This is the outer body of a 12 V pull solenoid. It holds the coil and two end covers together for good and carries the magnetic flux from one cover to the other.

Measured along the axis from the body's rear face:
- The covers' inner faces sit at 5 and 55 mm. Each disc is 45.4 mm across and 3.8 mm thick at the edge. Its outer edge is rounded, R2.8 at the rear and R1.8 at the front.
- Outside that edge each cover has a boss 39.4 mm across and 1 mm high.
- The insulated coil between them is 42.55 mm across.
- A foot with a 24 mm radius saddle is welded outside.
- Flux comes from a plunger of 408 mm² section.
- Loads: 200 N along the axis; 100 N across it at 172.5 mm.
- Engine bay, -40 to 120 °C, spray.
- No more than 65 mm long. 20,000 a year.

The foot's saddle sets the outside at 48 mm, and the coil needs a bore of at least 42.6 mm. A 43 mm bore leaves a 2.5 mm wall: 357 mm² of steel, seven-eighths of the plunger's section, so the flux path is not badly pinched.

Mild steel tube is already nearly this shape, so turning only has to cut it to length and bore the two seats. Each seat is 45.6 mm, which lets the cover slip in, and ends on a shoulder at 5 or 55 mm that sets the covers 50 mm apart.

What remains outside the seat is a 1.2 mm rim, thin enough to roll over the cover at assembly. Screws have no room in a 2.5 mm wall. The rolled corners are R4 at the rear and R3 at the front, which keeps 1.2 mm round the covers' own radii. The openings close to 39.8 mm, 0.2 mm clear of each boss. The body ends up 60 mm long. Zinc plating goes on before rolling.

The model, in CadQuery:

```python
"""Shell. Steel tube, the return path of the flux; its thinned ends are rolled over the covers."""

import cadquery as cq

lead_in = 0.4
body_d, body_len = 48, 60
rear_corner, front_corner = 4, 3
shell_wall, rim_wall = 2.5, 1.2
rim_d = 39.8  # opening left by the rolled rims
rear_in, front_in = 5, 55  # stations of the covers' inner faces
shell_bore = body_d - 2 * shell_wall
seat_d = body_d - 2 * rim_wall

r, seat, bore, opening = body_d / 2, seat_d / 2, shell_bore / 2, rim_d / 2
rear_inner, front_inner = rear_corner - rim_wall, front_corner - rim_wall

shell = (
    cq.Workplane("XZ")
    .moveTo(opening, 0)
    .lineTo(r - rear_corner, 0)
    .tangentArcPoint((rear_corner, rear_corner))
    .lineTo(r, body_len - front_corner)
    .tangentArcPoint((-front_corner, front_corner))
    .lineTo(opening, body_len)
    .lineTo(opening, body_len - rim_wall)
    .lineTo(seat - front_inner, body_len - rim_wall)
    .tangentArcPoint((front_inner, -front_inner))
    # the bore between the covers' seats, from the front to the rear
    .lineTo(seat, front_in)
    .lineTo(bore + lead_in, front_in)
    .lineTo(bore, front_in - lead_in)
    .lineTo(bore, rear_in + lead_in)
    .lineTo(bore + lead_in, rear_in)
    .lineTo(seat, rear_in)
    .lineTo(seat, rim_wall + rear_inner)
    .tangentArcPoint((-rear_inner, -rear_inner))
    .lineTo(opening, rim_wall)
    .close()
    .revolve(360, (0, 0, 0), (0, 1, 0))
)

result = shell
```
